Tape reels are held on a plain arbor between two of these pieces, one on each side. A machine has two arbors, so 400 pieces are needed a year.

Requirements, measured from the face that touches the reel:

- Arbor: 12.7 diameter, smooth.
- Reels: 178 to 330 across, up to 3 kg, bore 13, with keyways 2 wide that reach 10 from the centre.
- The reel must turn with the arbor at 0.15 N m, without relying on friction at its sides.
- The operator moves the pieces along the arbor and fixes them by hand, for reels of any width. One of the four is set once and stays; behind it only 25 are free along the arbor.
- With no reel on, the two pieces of a pair may be pushed together face to face.
- All four should be the same, to keep one stock item.

A wide face keeps the reel square and a long boss keeps the hub square on the arbor. The face is 88 across, about half the smallest reel, and tapers from 3.5 thick at the rim to a 36 boss. The length is 24, which leaves 1 where only 25 are free.

Acetal is turned from bar and slides on the steel arbor without marking it; the 12.8 bore gives 0.1 of play. An M5 thread across the boss, 18 from the face, takes a star knob, or a set screw in the hub that stays. The boss wall is 11.6, so the thread has 14 turns in the plastic. At 18, a 23 mm knob head passes clear of the flange.

A 1.5 hole, 7.5 deep and 8.9 off centre, takes a drive pin that enters the reel's keyway. At 0.15 N m the pin carries 0.15 / 0.0089 = 17 N. Opposite it, a 2 mm hole 3.5 deep makes room for the other hub's pin when the faces meet. Every hub has both holes, so one piece serves all places.

The part in FreeCAD (millimetres):

```python
"""Reel hub."""

import math
import FreeCAD as App
import Part
from FreeCAD import Vector

RIGHT, UP = Vector(1, 0, 0), Vector(0, 0, 1)


def polar(radius, degrees):
    return radius * math.cos(math.radians(degrees)), radius * math.sin(math.radians(degrees))


ARBOR_D, HUB_D, HUB_BOSS, HUB_L, HUB_SCREW = 12.7, 88, 36, 24, 18
DRIVE_PIN_D, DRIVE_PIN_Z = 1.5, (-2.5, 7.5)  # it enters a keyway of the reel
DRIVE_PIN, DRIVE_PIN_ROOM = (Vector(*polar(8.9, turn), 0) for turn in (46, 226))


def outline(points):
    """A face through the points (radius, z); a third number rounds that corner."""
    corners = [Vector(point[0], 0, point[1]) for point in points]
    bends = []  # the start, middle and end of each corner
    for i, corner in enumerate(corners):
        if len(points[i]) < 3:
            bends.append((corner, corner, corner))
            continue
        radius = points[i][2]
        back = (corners[i - 1] - corner).normalize()
        ahead = (corners[(i + 1) % len(corners)] - corner).normalize()
        half = back.getAngle(ahead) / 2
        reach = radius / math.tan(half)
        middle = corner + (back + ahead).normalize() * (radius / math.sin(half) - radius)
        bends.append((corner + back * reach, middle, corner + ahead * reach))
    edges = []
    for i, (start, middle, end) in enumerate(bends):
        edges.append(Part.LineSegment(bends[i - 1][2], start).toShape())
        if len(points[i]) > 2:
            edges.append(Part.Arc(start, middle, end).toShape())
    return Part.Face(Part.Wire(edges))


def revolved(points):
    """Revolves an outline of (radius, z) about z."""
    return outline(points).revolve(Vector(0, 0, 0), UP, 360)


arbor = ARBOR_D / 2 + 0.05
hub = revolved([(arbor, 0), (HUB_D / 2, 0, 0.8), (HUB_D / 2, 3.5, 1.5), (HUB_BOSS / 2, 8, 2), (HUB_BOSS / 2, HUB_L, 1.5), (arbor, HUB_L)])
hub = hub.cut(Part.makeCylinder(5 / 2, HUB_BOSS, Vector(0, 0, HUB_SCREW), RIGHT))
hub = hub.cut(Part.makeCylinder(DRIVE_PIN_D / 2, DRIVE_PIN_Z[1], DRIVE_PIN))
hub = hub.cut(Part.makeCylinder(2 / 2, 1 - DRIVE_PIN_Z[0], DRIVE_PIN_ROOM))  # for the other hub's pin while no reel is on

result = hub
Part.show(result)
```
